The right end of a breaker's main shaft runs in a ball bearing that also fixes the shaft endways. Design what holds that bearing to the frame.
- Datum: inner face of the 4 mm side plate, on the shaft axis.
- Bearing 6205: 25 x 52 x 15 mm. Its inboard face lies 20 mm from the plate. The shaft ends 4.5 mm from the plate.
- The plate has a 28 mm slot, open upward, with its round end on the axis, and three 13.5 mm holes on a 42 mm radius, one straight below.
- Bolts can only be turned from outside the frame. Shaft, bearing and holder are lowered in as one.
- Load 2.9 kN, of which 1.9 kN acts upward, plus shocks at each operation.
- 500 a year.

Since the bolts come from outside, the threads must be in this part. Its flange is 16 mm thick, which gives M12 a full depth of thread. It is a rounded triangle that follows the three bolts, with a 64 mm round body rising to 20 mm.

The bearing seat is 51.98 mm by 15 deep, a light press, so the outer ring holds the shaft endways. Behind it a 45 mm relief goes 2.5 mm deeper and keeps the shaft's end and the inner ring free.

A pilot of 27.8 x 3 mm drops down the slot and rests in its round end, which sets the axis. The slot is open above, so friction under the three bolts has to hold the upward 1.9 kN. Milling from S235 suits 500 a year, with no casting pattern to pay for.

CAD program (FreeCAD, mm):

```python
"""Shaft housing."""

import FreeCAD as App
import Part
from FreeCAD import Vector
from math import acos, atan2, cos, degrees, dist, radians, sin


def polar(centre, radius, angle):
    return Vector(centre[0] + radius * cos(radians(angle)), centre[1] + radius * sin(radians(angle)), 0)


def heading(a, b):
    return degrees(atan2(b[1] - a[1], b[0] - a[0]))


ORIGIN = Vector(0, 0, 0)
DOWN = Vector(0, 0, -1)
BEARING_6205 = (25, 33.6, 52, 15)
PRESS = 0.02
SHAFT_SLOT = 28
HOUSING_W, HOUSING_FLANGE, HOUSING_D, HOUSING_BOLT_R, HOUSING_BOLTS = 20, 16, 64, 42, (30, 150, 270)
HOUSING_SEAT, HOUSING_RELIEF = (BEARING_6205[2] - PRESS, BEARING_6205[3]), (45, 17.5)  # diameter, depth
HOUSING_PILOT = (SHAFT_SLOT - 0.2, 3)  # it lies in the round end of the side plate's slot


def round_about(*circles):
    """The outline that a string takes round circles (x, y, r), listed anticlockwise."""
    pairs = list(zip(circles, circles[1:] + circles[:1]))
    normals = [heading(a, b) - degrees(acos((a[2] - b[2]) / dist(a[:2], b[:2]))) for a, b in pairs]
    edges = []
    for (a, b), before, normal in zip(pairs, normals[-1:] + normals, normals):
        middle = before + (normal - before) % 360 / 2
        start, end = polar(a, a[2], before), polar(a, a[2], normal)
        edges.append(Part.Arc(start, polar(a, a[2], middle), end).toShape())
        edges.append(Part.LineSegment(end, polar(b, b[2], normal)).toShape())
    return Part.Face(Part.Wire(edges))


seat = HOUSING_SEAT

bolts = [polar(ORIGIN, HOUSING_BOLT_R, angle) for angle in HOUSING_BOLTS]
flange = round_about(*[(bolt.x, bolt.y, 13) for bolt in bolts]).extrude(Vector(0, 0, HOUSING_FLANGE))
boss = Part.makeCylinder(HOUSING_D / 2, HOUSING_W)
pilot = Part.makeCylinder(HOUSING_PILOT[0] / 2, HOUSING_PILOT[1], ORIGIN, DOWN)
housing = flange.fuse(boss).fuse(pilot).removeSplitter()

for bolt in bolts:
    housing = housing.cut(Part.makeCylinder(12 / 2, HOUSING_FLANGE, bolt))
for d, depth in (seat, HOUSING_RELIEF):
    housing = housing.cut(Part.makeCylinder(d / 2, depth, Vector(0, 0, HOUSING_W), DOWN))

result = housing.removeSplitter()
Part.show(result)
```
